The housing of a three-plunger pump holds the crank in 0.3 L of oil and hangs on a motor face, the datum along the shaft: pilot 114.26 x 3.2 mm, four 3/8 in bolts on a 149.2 mm circle at 45°. From there it takes a bearing cover (94 mm spigot, shoulder at 13.5 mm, three M6 screws on a 119 mm circle), a 47 mm bearing at 135 to 149 mm, an M27 x 1.5 gauge at 158 mm, and M20 x 1.5 filler and drain above and below at 134 mm. Sideways at 47, 79 and 111 mm run three 24 mm crossheads, 22 to 54 mm from the axis, each under 2.1 kN, then 26 mm seals out to a head face at 76.5 mm, where six M8 screws 22.5 mm above and below the plunger lines pull 4 kN each; 3,000 a year.

So many bores in one oil-tight box suit a die casting. Aluminium A380 also carries off the oil's heat, helped by 16 ribs 4 mm high. The main core draws out toward the motor, and a slide forms the block for the crossheads.

Walls are near 4 mm. The mounting flange is 133 mm square and 22 mm deep, but hollow, with three wedges that run into the barrel. Its register is 114.35 mm, to slip over the pilot.

The crossheads run directly in 24 mm bores, so there are no liners to fit. Toward the head each bore opens to 26 mm for 21 mm, which takes the seal. The M8 threads are 18 mm deep, over twice their diameter, because aluminium threads are weak.

The far bearing sits between a shoulder at 149 mm and a groove for a retaining ring, so it fixes the crank's position.

The part in build123d (millimetres):

```python
"""Crankcase."""

from math import cos, radians, sin, tan
from build123d import *

STOCK = 0.5
DRAFT = 1
BOLT_CIRCLE = 149.2
PILOT_D = 114.3
PITCH, MIDDLE = 32, 79
ROW = (-PITCH, 0, PITCH)
DRIVE_BEARING, DRIVE_BEARING_Z = (25, 52, 15), 19  # 6205
NOSE_BEARING, NOSE_BEARING_Z = (20, 47, 14), 135  # 6204
COLLAR_Z, CRANK_END = DRIVE_BEARING_Z + DRIVE_BEARING[2], NOSE_BEARING_Z + NOSE_BEARING[2]
CLIP_D = 49.5
CLIP_GROOVE = 1.85
FLANGE, FLANGE_T, FLANGE_CORNERS = 133, 22, 165
RIM, WALL, SCREW_THREAD, SCREW_HOLE = 2.8, 4, 18, 21
WEDGE_W, WEDGE_RISE, WEDGE_RUN = 68, 11, 30
SLOT_W, SLOT_L = 11.2, 9.6
BARREL_D, NOSE_D, NOSE_Z, TIP_D, TIP_Z, BOSS_D, BOSS_Z = 100.5, 94, 140, 66, 154, 41, 158
RIB_H, RIB_STEP, RIB_SHORT, RIB_LONG = 4, 18, 106, 136
FLAT_Y = 42.5
FILLER_Z = 134
PLUG_THREAD = 20
GAUGE_THREAD = 27
SPOT_FACE_D = 36
HEAD_FACE, BLOCK_L, BLOCK_H, SCREW_Y = 76.5, 107, 60.4, 22.5
PLATE_W, PLATE_R, PLATE_END_R, PLATE_AT, PLATE_Y = 21, 48, 6, (-57, MIDDLE), 30.1
SEAL_BORE, SEAL_BORE_DEPTH, VENT_ANGLE = 26, 21, 55
COVER_SEAT = 13.5
COVER_D = 100
SPIGOT_D = 94
COVER_CIRCLE, COVER_ANGLES = 119, (60, 180, 300)
JACK_CIRCLE, JACK_ANGLES = 122, (90, 270)  # M6 jacking screws pass the pilot and bear on the motor's face
M6_THREADS = (17.5, 11, 17.5, 14.5, 14.5)
REGISTER_D, REGISTER_DEPTH, SEAT_FACE_D, SPIGOT_BORE_END, GUIDE_END = PILOT_D + 0.05, 4, 106, 18.3, 26
LEAD_IN = 0.87
CROSSHEAD_D = 24
WASHER_X = HEAD_FACE - SEAL_BORE_DEPTH
HEAD = Pos(0, 0, MIDDLE) * Rot(0, -90, 0)
IN_ROW = [Pos(x, 0) for x in ROW]
HEAD_SCREWS = [(x, y) for y in (SCREW_Y, -SCREW_Y) for x in ROW]
TOP = Rot(-90, 0, 0)
BOTTOM = Rot(90, 0, 0)
FLIP = Rot(180, 0, 0)
FILLER, DRAIN = (Pos(0, 0, FILLER_Z) * side * Pos(0, 0, FLAT_Y) for side in (TOP, BOTTOM))
CUT = Mode.SUBTRACT


def on_circle(d, angles):
    return [(d / 2 * cos(radians(a)), d / 2 * sin(radians(a))) for a in angles]


COVER_SCREWS, JACKS = on_circle(COVER_CIRCLE, COVER_ANGLES), on_circle(JACK_CIRCLE, JACK_ANGLES)
M6_HOLES = COVER_SCREWS + JACKS


def turned(section, mode=Mode.ADD):
    """Revolves (diameter, z) points about Z at the current locations; a third number rounds that corner."""
    with BuildPart() as body:
        with BuildSketch(Plane.XZ):
            Polygon(*[(p[0] / 2, p[1]) for p in section], align=None)
            for d, z, radius in (p for p in section if len(p) == 3):
                fillet(vertices().sort_by_distance((d / 2, z, 0))[0], radius)
        revolve()
    add(body.part, mode=mode)


def round_bar(d, z0, z1, mode=Mode.ADD, draft=0):
    """A cylinder of d at z0 that narrows by its draft toward z1."""
    turned([(0, z0), (d, z0), (d - 2 * abs(z1 - z0) * tan(radians(draft)), z1), (0, z1)], mode)


def drilled(d, top, depth, tap=None, mode=CUT):
    """A hole from z = top downward that ends in the drill's point; tap is its thread's (diameter, depth)."""
    mouth = [(tap[0], top), (tap[0], top - tap[1]), (d, top - tap[1])] if tap else [(d, top)]
    turned([(0, top), *mouth, (d, top - depth), (0, top - depth - d / 2 * tan(radians(20)))], mode)


def flange(inset, front, draft):
    """The motor flange with its three stiffening wedges, or the hollow behind it."""
    with BuildPart() as plate:
        with BuildSketch(Plane.XY.offset(-STOCK)):
            Rectangle(FLANGE - 2 * inset, FLANGE - 2 * inset)
        extrude(amount=front + STOCK, taper=draft)
        edge = FLANGE / 2 - inset - (front + STOCK) * tan(radians(draft))
        for turn in (-90, 0, 90):
            for rise, run, width in ((0, 0, WEDGE_W), (WEDGE_RISE, WEDGE_RUN, WEDGE_W - 1)):
                with BuildSketch(Plane.XY.offset(front + rise)):
                    Rectangle(edge - run, width - 2 * inset, rotation=turn, align=(Align.MIN, Align.CENTER))
            loft(ruled=True)
        round_bar(FLANGE_CORNERS - 2 * inset, -STOCK, 40, Mode.INTERSECT, draft)
    return plate.part


def rib(end):
    """A cooling rib on top of the barrel, which runs out at z = end."""
    with BuildPart() as fin:
        for z, height in ((FLANGE_T - 1, RIB_H), (end - 6, RIB_H), (end, -0.3)):
            top = height + (BARREL_D + (NOSE_D - BARREL_D) * (z - FLANGE_T) / (NOSE_Z - FLANGE_T)) / 2
            half = [(x + (end - z) / 200, top - y) for x, y in ((0.75, 0), (1.55, RIB_H - 0.25), (4, RIB_H + 0.6))]
            with BuildSketch(Plane.XY.offset(z)):
                Polygon(*half[::-1], *[(-x, y) for x, y in half], align=None)
                fillet(vertices().group_by(Axis.Y)[1], 1.2)
        loft(ruled=True)
    return fin.part


def crankcase_outside():
    """The casting before it is cored."""
    with BuildPart() as block:  # crosshead block
        front, end = -HEAD_FACE - STOCK, MIDDLE + BLOCK_L / 2
        for z, x in ((FLANGE_T - 1, 1 - FLANGE / 2), (end - BLOCK_L, front), (end, front)):
            with BuildSketch(Plane.XY.offset(z)):
                Rectangle(-x, BLOCK_H + (end - z) / 50, align=(Align.MAX, Align.CENTER))
        loft(ruled=True)
        fillet(edges().filter_by(Axis.X).group_by(Axis.Z)[-1], 2)
    with BuildPart() as case:
        turned([(0, FLANGE_T - 1), (BARREL_D, FLANGE_T - 1), (NOSE_D, NOSE_Z, 4), (TIP_D, TIP_Z, 3), (BOSS_D + 1, TIP_Z, 1.5),
                (BOSS_D, BOSS_Z + STOCK, 1.5), (0, BOSS_Z + STOCK)])
        add(block.part)
        fillet(case.edges(Select.NEW).filter_by_position(Axis.Z, FLANGE_T, NOSE_Z), 3)
        with Locations(FILLER, DRAIN):
            round_bar(37, -12, 2, draft=9)
        for side, lean in ((1, 0.6), (-1, -0.6)):  # flats for filler and drain
            with BuildSketch(Pos(0, side * (FLAT_Y + STOCK), FILLER_Z) * Rot(lean - side * 90, 0, 0)), Locations((0, -side * 10)):
                Circle(35)
            extrude(amount=8, taper=-15, mode=CUT)
        add(flange(0, FLANGE_T, DRAFT))
        fillet(case.edges(Select.NEW), 1.5)
        short, long = rib(RIB_SHORT), rib(RIB_LONG)
        add([Rot(0, 0, angle - 90) * (short if 45 < abs(angle) < 135 else long) for angle in range(-135, 136, RIB_STEP)])
    return case.part


def crankcase_room():
    """What the main core forms: crank chamber, hollow flange and bolt slots"""
    with BuildPart() as hollow:
        add(flange(RIM, FLANGE_T - WALL, 1.5))
        with BuildSketch(Plane.XY.offset(-STOCK)), Locations((3 - FLANGE / 2, 0)):
            Rectangle(8, 19)  # window for the cover's third ear
        extrude(amount=COVER_SEAT, taper=2)
        with BuildSketch(Plane.XY.offset(-STOCK)), Locations((0, 3 - FLANGE / 2)):
            Rectangle(10, 8)  # weep notch
        extrude(amount=3.5, taper=2)
        with Locations(*JACKS):
            round_bar(7.2, -STOCK, COVER_SEAT, draft=1.5)
        with BuildSketch(Plane.XY.offset(COVER_SEAT)), Locations((-54, 0)):
            RectangleRounded(18, 55, 2)  # behind the crosshead block
        extrude(amount=13, taper=2)
        round_bar(COVER_D + 2, COVER_SEAT - STOCK, 40, CUT, -3)
        with Locations(*M6_HOLES):
            round_bar(12, COVER_SEAT - STOCK, 40, CUT, -3)
        for hole, end in zip(M6_HOLES, (24, 26.5, 24, 21.5, 21.5)):
            with Locations(hole):
                round_bar(4.6, COVER_SEAT - STOCK, end, draft=2)
        with BuildSketch(Plane.XY.offset(-STOCK)), PolarLocations(BOLT_CIRCLE / 2, 4, 45):
            SlotCenterToCenter(2 * SLOT_L, SLOT_W + 2 * RIM)
        extrude(amount=FLANGE_T, taper=-1.5, mode=CUT)
    with BuildPart() as room:
        seat = NOSE_BEARING[1] - 2 * STOCK
        turned([(0, 10), (SPIGOT_D - 0.7, 10), (NOSE_D - 2 * WALL, NOSE_Z - 1.5, 2), (TIP_D - 3, TIP_Z - WALL, 1.5),
                (56, TIP_Z - WALL, 1.5), (54.8, NOSE_BEARING_Z - 5, 1), (seat + 0.4, NOSE_BEARING_Z - 5),
                (seat - 0.5, CRANK_END - STOCK, 0.8), (41, CRANK_END - STOCK), (40, CRANK_END + 1.5, 1),
                (GAUGE_THREAD + 2.5, CRANK_END + 1.5), (GAUGE_THREAD - 2.5, CRANK_END + 4), (GAUGE_THREAD - 3, BOSS_Z + STOCK), (0, BOSS_Z + STOCK)])
        for side in (1, -1):
            with BuildSketch(Plane.XY.offset(COLLAR_Z + 3)), Locations((-41, side * 12.4)):
                RectangleRounded(25, 4, 1)  # ledges that carry the crosshead guides on past the pins
            extrude(amount=115, taper=-0.6, mode=CUT)
            with BuildSketch(Plane.XY.offset(RIB_SHORT)), Locations((0, side * (FLAT_Y + 2))):
                Rectangle(70, 14)  # wall behind the flats
            extrude(amount=50, taper=-2, mode=CUT)
        add(hollow.part)
        with BuildSketch(Plane.XY.offset(-STOCK)), PolarLocations((BOLT_CIRCLE - SLOT_L) / 2, 4, 45):
            SlotCenterToCenter(SLOT_L, SLOT_W)
        extrude(amount=FLANGE_T + STOCK, taper=DRAFT)
    return room.part


def crankcase_pockets():
    """What the slide forms in the crosshead block."""
    top = HEAD_FACE + STOCK
    with BuildPart() as cores:
        with Locations(*HEAD_SCREWS):
            round_bar(6.3, top, top - 31.5, draft=DRAFT)
        with BuildSketch(Plane.XY.offset(top)):
            with GridLocations(PITCH, 2 * SCREW_Y - 1.5, 2, 2):
                Rectangle(17.5, 12)
            with GridLocations(89.5, 2 * SCREW_Y - 1.5, 2, 2):
                Rectangle(11, 12)
        extrude(amount=-36, taper=DRAFT)
        fillet([edge for edge in edges() if edge.length > 35], 2)
        with Locations(HEAD.inverse()):
            turned([(0, FLANGE_T), (BARREL_D, FLANGE_T), (NOSE_D, NOSE_Z), (0, NOSE_Z)], CUT)
        with Locations(*IN_ROW):
            turned([(0, top), (SEAL_BORE - 0.6, top), (SEAL_BORE - 1.5, WASHER_X + STOCK), (CROSSHEAD_D - 0.8, WASHER_X + STOCK),
                    (CROSSHEAD_D - 1.3, 47.5, 1), (0, 47.5)])
        with GridLocations(PITCH, 20, 4, 2):
            round_bar(6, top, top - 28.5, draft=DRAFT)
        with BuildSketch(Plane.XY.offset(top)):
            with GridLocations(99, 0, 2, 1):
                SlotOverall(9, 3, rotation=90)
        extrude(amount=-11, taper=2)
        with BuildSketch(Plane.XY.offset(top)), Locations(*IN_ROW), PolarLocations(17, 2, VENT_ANGLE):
            Rectangle(12, 3.6)  # vent and drain of the gap between the seals
        extrude(amount=-10, taper=3)
        with BuildSketch(Plane.XY.offset(top)), GridLocations(PITCH, BLOCK_H - 2, 2, 2):
            Rectangle(6, 6)  # drip notches
        extrude(amount=-3, taper=5)
    return HEAD * cores.part


with BuildPart() as case:
    add(crankcase_outside())
    add([crankcase_room(), crankcase_pockets()], mode=CUT)
    with BuildPart(mode=CUT):  # machined along the shaft
        turned([(0, -1), (2 * FLANGE, -1), (2 * FLANGE, 0), (REGISTER_D, 0), (REGISTER_D, REGISTER_DEPTH), (0, REGISTER_DEPTH)])
        turned([(0, 10), (SEAT_FACE_D, 10), (SEAT_FACE_D, COVER_SEAT), (SPIGOT_D + 1, COVER_SEAT), (SPIGOT_D, COVER_SEAT + LEAD_IN),
                (SPIGOT_D, SPIGOT_BORE_END), (0, SPIGOT_BORE_END)])
        for (x, y), thread_length in zip(M6_HOLES, M6_THREADS):
            with Locations(Pos(x, y, COVER_SEAT) * FLIP):
                drilled(5, 1, thread_length + 3, (6, thread_length + 1), Mode.ADD)
        with Locations(*COVER_SCREWS):
            round_bar(16, 10, COVER_SEAT)
        round_bar(NOSE_BEARING[1], NOSE_BEARING_Z - 6, CRANK_END)
        round_bar(CLIP_D, NOSE_BEARING_Z - CLIP_GROOVE, NOSE_BEARING_Z)
        turned([(0, CRANK_END), (GAUGE_THREAD, CRANK_END), (GAUGE_THREAD, BOSS_Z - LEAD_IN), (GAUGE_THREAD + 1, BOSS_Z), (TIP_D, BOSS_Z),
                (TIP_D, BOSS_Z + 1), (0, BOSS_Z + 1)])
    with BuildPart(mode=CUT):  # machined from top, bottom and head side
        with Locations(FILLER, DRAIN):
            turned([(0, -10), (PLUG_THREAD, -10), (PLUG_THREAD, 0), (SPOT_FACE_D, 0), (SPOT_FACE_D, 2), (0, 2)])
        with BuildSketch(Plane.XZ.offset(-PLATE_Y)):  # oval seat of the name plate
            for side, mode in ((1, Mode.ADD), (-1, Mode.INTERSECT)):
                with Locations(PLATE_AT), Locations((side * (PLATE_R - PLATE_W / 2), 0)):
                    Circle(PLATE_R, mode=mode)
            fillet(vertices().sort_by_distance(PLATE_AT)[-2:], PLATE_END_R)
        extrude(amount=-2)
        with Locations(HEAD):
            round_bar(BLOCK_L + BLOCK_H, HEAD_FACE, HEAD_FACE + 1)
            with Locations(*IN_ROW):
                turned([(0, GUIDE_END), (CROSSHEAD_D, GUIDE_END), (CROSSHEAD_D, WASHER_X), (SEAL_BORE, WASHER_X),
                        (SEAL_BORE, HEAD_FACE - LEAD_IN), (SEAL_BORE + 1, HEAD_FACE), (0, HEAD_FACE)])
            with Locations(*HEAD_SCREWS):
                drilled(6.8, HEAD_FACE, SCREW_HOLE, (8, SCREW_THREAD), Mode.ADD)

result = case.part
```
